- Fixed half of a hand-set camera tilt: joins two torque hinges to an upright sheet bracket.
- Datum: midway between the bracket's two tapped M4 holes (16 apart), on its front face.
- The bracket's top edge is 4.5 above the datum.
- Hinges: side by side, centred 6.8 either side. Each leaf is 13 wide and 0.6 thick and lies against the back of this part, its lower end 4.7 above the datum. Each has three 2.2 mm holes, 4 apart, at height 7.3; screw heads add 0.9 behind.
- The hinge axis is at height 12.6; the curls reach down to 10.5.
- Sensor cans begin 6.4 below the datum.
- Load: 10 N fore or aft, 12 above the hinge axis.
- 3,000 a year, indoors.

Leaves and screw heads stand 1.5 mm behind this plate, and the leaves end only 0.2 mm above the bracket's top edge. Lying flat on the bracket, the plate would depend on that 0.2. Two bosses, 7 mm across and 2.5 high, hold it off and leave 1.0 mm behind the heads.

The bosses are part of the plate, so there are no loose spacers to drop. It is cut from thick 5052 plate and milled down to 1.9 mm round them, so there is no casting tool to pay off.

The outline is 26.8 × 13.4 mm. Its top is 0.7 below the curls. Six M2 threads, nearly five turns each, take the leaves without nuts. Along that row 14.8 mm of metal remains: 10 × 17.3 = 173 N·mm on 8.9 mm³ is 19 MPa. The M4 holes are 4.3 mm, right through the bosses.

CAD program (OpenSCAD, mm):

```openscad
// Hinge plate. The origin lies between its M4 holes, on its back, 2.5 in front of the datum on the bracket; y is up and the bosses stand toward -z.

$fn = 96;

M4_CLEAR = 4.3;
THICK_SHEET = 1.9;
MOUNT_X = 8;
// the plate stands off the bracket on two bosses
PLATE_BOSS_D = 7;
PLATE_BOSS_H = 2.5;
// width, edges below and above the M4 holes, corner radius
PLATE_W = 26.8;
PLATE_BELOW = 3.6;
PLATE_ABOVE = 9.8;
PLATE_ROUND = 2;
LEAF_SCREW_Z = 7.3;
LEAF_PITCH = 4;
CURL_X = 6.8;
eps = 0.01;

module leaf_screws(at = 0) {
    for (i = [-1:1])
        translate([at + i * LEAF_PITCH, LEAF_SCREW_Z])
            circle(1); // M2
}

module plate() {
    difference() {
        union() {
            linear_extrude(THICK_SHEET)
                difference() {
                    translate([0, (PLATE_ABOVE - PLATE_BELOW) / 2])
                        offset(r = PLATE_ROUND)
                            square([PLATE_W - 2 * PLATE_ROUND, PLATE_ABOVE + PLATE_BELOW - 2 * PLATE_ROUND], center = true);
                    leaf_screws(-CURL_X);
                    leaf_screws(CURL_X);
                }
            for (x = [-MOUNT_X, MOUNT_X])
                translate([x, 0, -PLATE_BOSS_H])
                    cylinder(d = PLATE_BOSS_D, h = PLATE_BOSS_H + eps);
        }
        for (x = [-MOUNT_X, MOUNT_X])
            translate([x, 0, -PLATE_BOSS_H - eps])
                cylinder(d = M4_CLEAR, h = PLATE_BOSS_H + THICK_SHEET + 2 * eps);
    }
}

plate();
```
